This is the load-bearing saddle of a miniature linear guide. Heights are from the bed, widths from the mid-plane.

It straddles a rail 9 wide and 6.5 high. It is 20 wide, with its underside at 2 and its top at 10 ±0.02; at most 34 mm long. The load sits on top, on four M3 threads with 3 mm of full thread, 15 across by 16 along.

Balls of 1.588 mm, pitch about 1.64, carry it in one row a side at 4.75 across, 4.2 up, with contacts at 45 degrees. They return through the body at 7.75 across, 4.2 up. Wires keep them in.

Each end takes a cap: two 1.97 mm pins at ±8, 7 up, entering 1.2; two M1.6 screws at ±5, 8.2 up, entering 2.8.

Loads, one at a time, are 3 kN down, up or sideways, centred on the ball rows, or 15 N m. A ball may carry 168 N. Humid rooms; 50,000 a year.

Length follows from the ball load. At 29.9 mm, with 2.5 mm at each end relieved by 0.012 mm so that balls load gradually, 15 balls a row carry fully. Then 15 N m in pitch puts about 162 N on the outermost ball, just inside the limit.

The material is stainless 440C at 58 HRC, for hard raceways that resist rust. A drawn profile gives the saddle shape; it is parted, drilled and tapped soft, hardened, and ground on raceways, sides and top. A strip 10.2 mm wide, sunk 0.25 mm, leaves only two pads to grind on top.

The return bores are 1.8 mm, 0.21 mm wider than the balls, and are drilled from both ends so that they wander less. The M3 holes are drilled flat-bottomed to 4.5 mm, which keeps 0.4 mm of steel above the bores. The saddle clears the rail by 0.2 mm at the sides and 0.3 mm on top.

The part in CadQuery (millimetres):

```python
"""Carriage body."""

from math import radians, sin, sqrt
import cadquery as cq

MOUTH = 0.1  # chamfer at the mouths of holes
BALL_D, BALL_X, BALL_Y = 1.588, 4.75, 4.2  # the loaded row
RACE_R, CONTACT = 0.84, 45  # gothic arch of 0.53 ball diameters
TURN_R, BORE_D = 1.5, 1.8  # U-turn and return bore
BORE_X = BALL_X + 2 * TURN_R
ARCH = (RACE_R - BALL_D / 2) * sin(radians(CONTACT))  # each arc's centre, off the ball's
BODY_L, BODY_W, TOP, BOTTOM, BODY_EDGE = 29.9, 20, 10, 2, 0.5
STRIP_W, STRIP_DEPTH = 10.2, 0.25
SADDLE_W, SADDLE_TOP, SADDLE_R = 9.4, 6.8, 0.5
MOUNT_ACROSS, MOUNT_ALONG, MOUNT_D = 15, 16, 3
MOUNT_PITCH, MOUNT_TAPPED, MOUNT_DRILLED = 0.5, 3.75, 4.5  # 3 of full thread above a bottoming tap's lead
CROWN, CROWN_L = 0.012, 2.5  # the raceways fall away at each end by more than a ball is squeezed at the guide's dynamic rating, 2550 N
ENTRY = 0.1  # lead-in where the balls enter
PIN_X = 8
PIN_Y = 7
PIN_HOLE, PIN_REAMED, PIN_CORE, PIN_DRILLED = 2, 1.5, 1.7, 2.1
PORT_Y = 8.2
SCREW_X = 5
SCREW_D = 1.6
SCREW_PITCH = 0.35
SCREW_TAPPED, SCREW_DRILLED = 3.7, 4.3


def pair(x, y):
    return [(x, y), (-x, y)]


def saddle(z, relief=0):
    """The room under the carriage body, with its raceways. relief: added to the radius of the raceways."""
    radius = RACE_R + relief
    wall = SADDLE_W / 2
    reach = sqrt(radius**2 - ARCH**2) - ARCH  # from the ball's centre to the corners of the arch
    lip = sqrt(radius**2 - (BALL_X + ARCH - wall) ** 2) - ARCH  # half the raceway's opening in the wall
    return (
        cq.Workplane("XY", origin=(0, 0, z))
        .moveTo(-wall, BOTTOM - SADDLE_R)
        .lineTo(wall, BOTTOM - SADDLE_R)
        .lineTo(wall, BALL_Y - lip)
        .radiusArc((BALL_X, BALL_Y - reach), -radius)
        .radiusArc((BALL_X + reach, BALL_Y), -radius)
        .radiusArc((BALL_X, BALL_Y + reach), -radius)
        .radiusArc((wall, BALL_Y + lip), -radius)
        .lineTo(wall, SADDLE_TOP - SADDLE_R)
        .radiusArc((wall - SADDLE_R, SADDLE_TOP), -SADDLE_R)
        .lineTo(SADDLE_R - wall, SADDLE_TOP)
        .radiusArc((-wall, SADDLE_TOP - SADDLE_R), -SADDLE_R)
        .lineTo(-wall, BALL_Y + lip)
        .radiusArc((-BALL_X, BALL_Y + reach), -radius)
        .radiusArc((-BALL_X - reach, BALL_Y), -radius)
        .radiusArc((-BALL_X, BALL_Y - reach), -radius)
        .radiusArc((-wall, BALL_Y - lip), -radius)
        .close()
        .val()
    )


body = (
    cq.Workplane("XY", origin=(0, (TOP + BOTTOM) / 2, 0))
    .box(BODY_W, TOP - BOTTOM, BODY_L)
    .edges("|Z")
    .chamfer(BODY_EDGE)
)

strip = (
    cq.Workplane("XY")
    .polyline(
        [
            (-STRIP_W / 2, TOP),
            (STRIP_W / 2, TOP),
            (STRIP_W / 2 - STRIP_DEPTH, TOP - STRIP_DEPTH),
            (STRIP_DEPTH - STRIP_W / 2, TOP - STRIP_DEPTH),
        ]
    )
    .close()
    .extrude(BODY_L / 2, both=True)
)
body = body.cut(strip)

room = cq.Solid.makeLoft(
    [
        saddle(-BODY_L / 2, CROWN),
        saddle(CROWN_L - BODY_L / 2),
        saddle(BODY_L / 2 - CROWN_L),
        saddle(BODY_L / 2, CROWN),
    ],
    True,
)
body = body.cut(cq.Workplane(obj=room))

body = (
    body.copyWorkplane(cq.Workplane("ZX", origin=(0, TOP, 0)))
    .rarray(MOUNT_ALONG, MOUNT_ACROSS, 2, 2)
    .cskHole(MOUNT_D, MOUNT_D + 2 * MOUTH, 90, MOUNT_TAPPED)
    .rarray(MOUNT_ALONG, MOUNT_ACROSS, 2, 2)
    .hole(MOUNT_D - MOUNT_PITCH, MOUNT_DRILLED)
)

for end, z in (("front", BODY_L / 2), ("back", -BODY_L / 2)):
    body = (
        body.copyWorkplane(cq.Workplane(end, origin=(0, 0, z)))
        .pushPoints(pair(BORE_X, BALL_Y))
        .cskHole(BORE_D, BORE_D + 2 * ENTRY, 90, BODY_L)
        .pushPoints(pair(BALL_X, BALL_Y))
        .cskHole(BALL_D / 2, BALL_D + 2 * ENTRY, 90, BALL_D)
        .pushPoints(pair(SCREW_X, PORT_Y))
        .cskHole(SCREW_D, SCREW_D + 2 * MOUTH, 90, SCREW_TAPPED)
        .pushPoints(pair(SCREW_X, PORT_Y))
        .hole(SCREW_D - SCREW_PITCH, SCREW_DRILLED)
        .pushPoints(pair(PIN_X, PIN_Y))
        .cskHole(PIN_HOLE, PIN_HOLE + 2 * MOUTH, 90, PIN_REAMED)
        .pushPoints(pair(PIN_X, PIN_Y))
        .hole(PIN_CORE, PIN_DRILLED)
    )

result = body
```
